Two metal straps hold down an 18.5 kg battery pack in a robot that runs over ledges and paving joints. I want something soft under each strap, so that the pack neither rattles nor gets its paint rubbed through.

The pack's top is 260 wide, and its two long edges are rounded by 5. Each strap crosses it at right angles; it is 30 wide, bent from 2 mm aluminium sheet, and when screwed down its underside lies 2 mm above the pack. Whatever you choose has to stay in place when the strap is off and the battery is lifted out. It will see damp and summer heat in a closed bay. 80 pieces a year.

The gap is 2 mm and has to be filled under pressure, so the pad is 3 mm thick when free and gets squeezed by a third near the strap's ends. Closed-cell foam does that, and doesn't soak up damp as open foam would.

In the middle the squeeze is far less, because the strap bows. Spread over its span of about 260, some 20 N lifts the middle by 1 mm, as the strap's legs give too, while even a soft foam, at 20 kPa, would push with 240 x 28 x 0.02 = 134 N if it were squeezed by a third all along. The strap still lies on the pad over its whole length, so no gap is left, but it holds the pack down mainly near the two long edges.

It is a plain strip, laser-cut from sheet, so no cutting die is needed. The length is 240: the flat part of the pack's top is 250, and the ends should not run onto the rounded edges, where they would peel. The width is 28, so the strap covers it with 1 mm to spare on each side. The corners are rounded by 2, again against peeling.

It is bonded to the pack and not to the strap, so it stays put when the strap comes off.

The part in FreeCAD (millimetres):

```python
"""Battery pad."""

import FreeCAD as App
import Part
from FreeCAD import Vector

BATTERY_SIZE = (260, 400, 130)
STRAP_WIDTH = 30
GASKET_FREE = 3


def pad(size, corner, start, end):
    """Rectangular pad with rounded corners, centred on the z axis."""
    length, width = size
    box = Part.makeBox(length, width, end - start, Vector(-length / 2, -width / 2, start))
    uprights = [
        e for e in box.Edges
        if abs(e.Vertexes[0].X - e.Vertexes[1].X) < 1e-6
        and abs(e.Vertexes[0].Y - e.Vertexes[1].Y) < 1e-6
    ]
    return box.makeFillet(corner, uprights)


cushion = pad((BATTERY_SIZE[0] - 20, STRAP_WIDTH - 2), 2, 0, GASKET_FREE)

result = cushion
Part.show(result)
```
